Close the underside of a robot arm's cast foot, so that dust and splashes stay out of its cable hollow. The stand's surface is z = 0, the arm's axis the centre.

The foot's underside lies at z = 4.3. It reaches out to radius 89, and to a flat at x = -70. Four pads come down from it to the stand. They fill the corners beyond |x| = 36 and |y| = 36, with a radius of 22 at the inner corner. A foam gasket with a Ø92 hole, and four Ø6 spacer rings in it, take the space from z = 4.3 down to 3.3. Four M3 threads open downward on a 106 mm circle, at 45° to the axes.

The cover bears only the foam's push, and must not touch the stand. We need 500 a year.

Everything, screw heads included, has to lie within the 3.3 mm between gasket and stand. I take 3 mm aluminium sheet, which leaves 0.3 mm of air below. The four M3 screws are countersunk from underneath. Their sinks are 1.7 mm deep and leave 1.3 mm of metal; in 2 mm sheet only 0.3 would remain.

The outline is a Ø175 disc, cut off at x = -69, with four corner cut-outs that stay 0.5 mm clear of the pads. It ends 1.5 mm inside the foot's rim and 1 mm inside its flat, so a small error in the casting doesn't show. Laser cutting makes this shape without a tool, and 500 a year wouldn't repay a stamping die. 5052 resists splashed water well, and black anodising protects it further.

The model, in CadQuery:

```python
"""Bottom plate. Here z = 0 is its underside, which lies 0.3 mm above the stand."""

import cadquery as cq

CLEARANCE = {2: 2.4, 2.5: 2.9, 3: 3.4, 4: 4.5, 8: 9}
SUNK_HEAD = {3: (6.72, 2), 4: (8.96, 2.5)}  # ISO 10642: head, key
FOOT_R = 89
SCALLOP = 36
SCALLOP_R = 22
FOOT_FLAT = 70
BOTTOM_PLATE, BOTTOM_R, BOTTOM_SCREW_R, BOTTOM_SCREW = 3, 87.5, 53, (3, 10)


def scallops(grow=0):
    """The four corners that the foot's pads fill; grow widens them for clearance."""
    pitch = 2 * (SCALLOP - grow) + FOOT_R
    return (
        cq.Workplane("XY")
        .rarray(pitch, pitch, 2, 2)
        .rect(FOOT_R, FOOT_R)
        .extrude(BOTTOM_PLATE)
        .edges("|Z")
        .fillet(SCALLOP_R + grow)
    )


def bottom_outline():
    kept = (
        cq.Workplane("XY")
        .box(2 * BOTTOM_R, 2 * BOTTOM_R + 2, BOTTOM_PLATE, centered=(False, True, False))
        .translate((1 - FOOT_FLAT, 0, 0))
    )
    return cq.Workplane("XY").circle(BOTTOM_R).extrude(BOTTOM_PLATE).cut(scallops(0.5)).intersect(kept)


def make_bottom_plate():
    size = BOTTOM_SCREW[0]
    return (
        bottom_outline()
        .faces("<Z")
        .workplane(origin=(0, 0, 0))
        .polarArray(BOTTOM_SCREW_R, 45, 360, 4)
        .cskHole(CLEARANCE[size], SUNK_HEAD[size][0], 90)
    )


result = make_bottom_plate()
```
